At each end of a motor's stator the end turns of three phases lie in rings, one inside the other. This part insulates the middle phase from the outer one.
- The middle phase's ring is 43.55 mm in outside radius; the outer phase's ring starts at 44.1 mm. The part has only that gap.
- Measured from the stack's face, the coils reach these rings at 9 mm and end at 28 mm.
- It is put in from the end after the outer phase is wound and before the middle one.
- No bare gap may remain anywhere round the ring.
- 230 V between phases from a switching drive; class H, 180 °C; laced and varnished afterwards.
- 3,000 a year.

A closed ring would need an exact diameter. A strip can open or close to suit hand-laid coils, so this is a strip rolled round, with ends that overlap by 20°.

The gap is 0.55 mm and the overlap doubles the sheet, so the sheet is 0.25 mm thick: two layers take 0.5 mm. The last 100° is shifted outward by 0.3 mm to pass over the first end.

It starts 9 mm from the stack, where the coils reach their rings, and is 21.5 mm wide. That leaves it 2.5 mm proud of the end turns, so the path over its edge is longer than the gap itself. The material is class H aramid-polyimide-aramid laminate, cut on a steel-rule die.

The part in FreeCAD (millimetres):

```python
"""Outer phase separator. Z points to the motor's rear. At the rear end it starts at the edge nearer the stack, 9 mm from the stack's face; at the front end, at the far edge, 30.5 mm from the face."""

import math
import FreeCAD as App
import Part
from FreeCAD import Vector

LAYER_T, LAYER_GAP, INNER_LAYER_R = 5, 0.55, 33
SEPARATOR_T, SEPARATOR_LAP, SEPARATOR_PROUD = 0.25, 20, 2.5  # the lap in degrees
LEG_START = 9
END_TURN = 28


def polar(r, angle):
    return r * math.cos(math.radians(angle)), r * math.sin(math.radians(angle))


def ring_section(bore, d, z0, z1):
    points = [(bore / 2, z0), (d / 2, z0), (d / 2, z1), (bore / 2, z1), (bore / 2, z0)]
    return Part.Face(Part.makePolygon([Vector(r, 0, z) for r, z in points]))


LAYER_R = {phase: INNER_LAYER_R + k * (LAYER_T + LAYER_GAP) for k, phase in enumerate("WVU")}
PAPER_END = END_TURN + SEPARATOR_PROUD
SEPARATOR_W, SEPARATOR_RISE = PAPER_END - LEG_START, LAYER_GAP - SEPARATOR_T
SEPARATOR_TURNS = (270 + SEPARATOR_LAP / 2, 90 + SEPARATOR_LAP / 2)
phase = "V"

r = LAYER_R[phase] + LAYER_T
origin, axis = Vector(0, 0, 0), Vector(0, 0, 1)
section = ring_section(2 * r, 2 * (r + SEPARATOR_T), 0, SEPARATOR_W)
straight = section.rotated(origin, axis, SEPARATOR_TURNS[0])
way = Vector(*polar(SEPARATOR_RISE, SEPARATOR_TURNS[0] + 90), 0)

separator = section.revolve(origin, axis, SEPARATOR_TURNS[0])
separator = separator.fuse(straight.extrude(way))
separator = separator.fuse(straight.translated(way).revolve(way, axis, SEPARATOR_TURNS[1]))

result = separator.removeSplitter()
Part.show(result)
```
